Wanted: the pinion on the motor that swivels a large welding robot. Distances are from the motor's flange face, along the shaft.

- Motor: 35 N·m rated, 80 N·m at peak, reversing constantly. The shaft is 35 mm in diameter with its shoulder at 4 mm and its end at 79 mm. It has a 10 × 8 mm key sunk 5 mm, and an M8 thread in the end for a washer 42 mm across.
- Mating gear: 104 teeth of module 2.5, 20° pressure angle, at 180 mm centre distance. Its teeth lie from 47 to 77 mm.
- The pinion goes in with the motor, through a 110 mm hole.
- Backlash in the mesh is to be 0.05 modules, because it shows at the tool.
- It runs in grease. 400 a year.

The centre distance fixes the teeth: 2 × 180 / 2.5 − 104 = 40. The outside is then 105 mm, which passes the 110 mm hole.

At peak the tooth force is 80 / 0.05 = 1,600 N. On 29.5 mm of shared width the flanks carry about 475 × √(1,600 / (29.5 × 100) × 1.385) = 410 MPa, or about 500 with half as much load again for shock. 42CrMo4 at about 300 HB bears that, so I harden and temper the bar first and cut it afterwards. No later quench can distort the teeth. The bore is ground, and the teeth are finish-hobbed from it so that they run true. Each tooth is thinned by half the backlash.

The teeth run from 47.5 to 79.5 mm. A plain hub, 56 mm across, fills the length back to the shaft's shoulder. The end stands 0.5 mm past the shaft, so the washer clamps the pinion and not the shaft. A broached keyway carries the torque.

The part in FreeCAD (millimetres):

```python
"""J1 pinion."""

import math
import FreeCAD as App
import Part
from FreeCAD import Vector

Z = Vector(0, 0, 1)
SHAFT_SHOULDER = 4
BACKLASH = 0.025  # of the module, on each gear

# The motor's shaft
shaft = 35
shaft_length = 79
key = (10, 8, 5, 56)  # DIN 6885: width, height, depth in the shaft, length

# The gear
module = 2.5
pinion = 40
width = 30


def polar(radius, angle, z=0):
    return Vector(radius * math.cos(math.radians(angle)), radius * math.sin(math.radians(angle)), z)


def steps(outside, inside, edge=0.5):
    """The section of a turned piece from its steps (diameter, from, to), with every outer corner chamfered."""
    corners = [Vector(d / 2, 0, z) for d, *ends in outside for z in ends]
    corners += [Vector(d / 2, 0, z) for d, *ends in inside for z in ends][::-1]
    profile = []
    for before, at, after in zip(corners[-1:] + corners, corners, corners[1:] + corners[:1]):
        proud = (at - before).cross(after - at).y < 0
        profile += [at + (p - at).normalize() * edge for p in (before, after)] if proud else [at]
    return Part.Face(Part.makePolygon(profile + profile[:1]))


def tooth_gaps(module, teeth):
    """The gaps of a 20 degree involute gear that has a tooth on +x."""
    pitch = module * teeth / 2
    base, root, tip = pitch * math.cos(math.radians(20)), pitch - 1.25 * module, pitch + 1.2 * module

    def flank(r, way):
        roll = math.acos(min(base / r, 1))
        half = (math.pi / 2 + BACKLASH) / teeth + math.tan(roll) - roll - math.tan(math.radians(20)) + math.radians(20)
        return polar(r, way * math.degrees(half))

    gap = Part.Face(Part.Wire([
        Part.LineSegment(flank(root, -1), flank(base, -1)).toShape(),
        Part.Arc(flank(base, -1), flank(pitch, -1), flank(tip, -1)).toShape(),
        Part.LineSegment(flank(tip, -1), flank(tip, 1)).toShape(),
        Part.Arc(flank(tip, 1), flank(pitch, 1), flank(base, 1)).toShape(),
        Part.LineSegment(flank(base, 1), flank(root, 1)).toShape(),
        Part.LineSegment(flank(root, 1), flank(root, -1)).toShape(),
    ]))
    return [gap.rotated(Vector(0, 0, 0), Z, 360 * (k + 0.5) / teeth) for k in range(teeth)]


end = shaft_length + 0.5
start = end - width - 2
pinion_blank = steps(
    [(round(1.6 * shaft), SHAFT_SHOULDER, start), (module * (pinion + 2), start, end)],
    [(shaft, SHAFT_SHOULDER, end)],
    0.4,
).revolve(Vector(0, 0, 0), Z, 360)

keyway_to = shaft / 2 + key[1] - key[2] + 0.3
keyway = Part.makeBox(keyway_to, key[0], 100, Vector(0, -key[0] / 2, 0))

part = pinion_blank.cut([gap.extrude(Z * 100) for gap in tooth_gaps(module, pinion)])
part = part.cut(keyway)

result = part.removeSplitter()
Part.show(result)
```
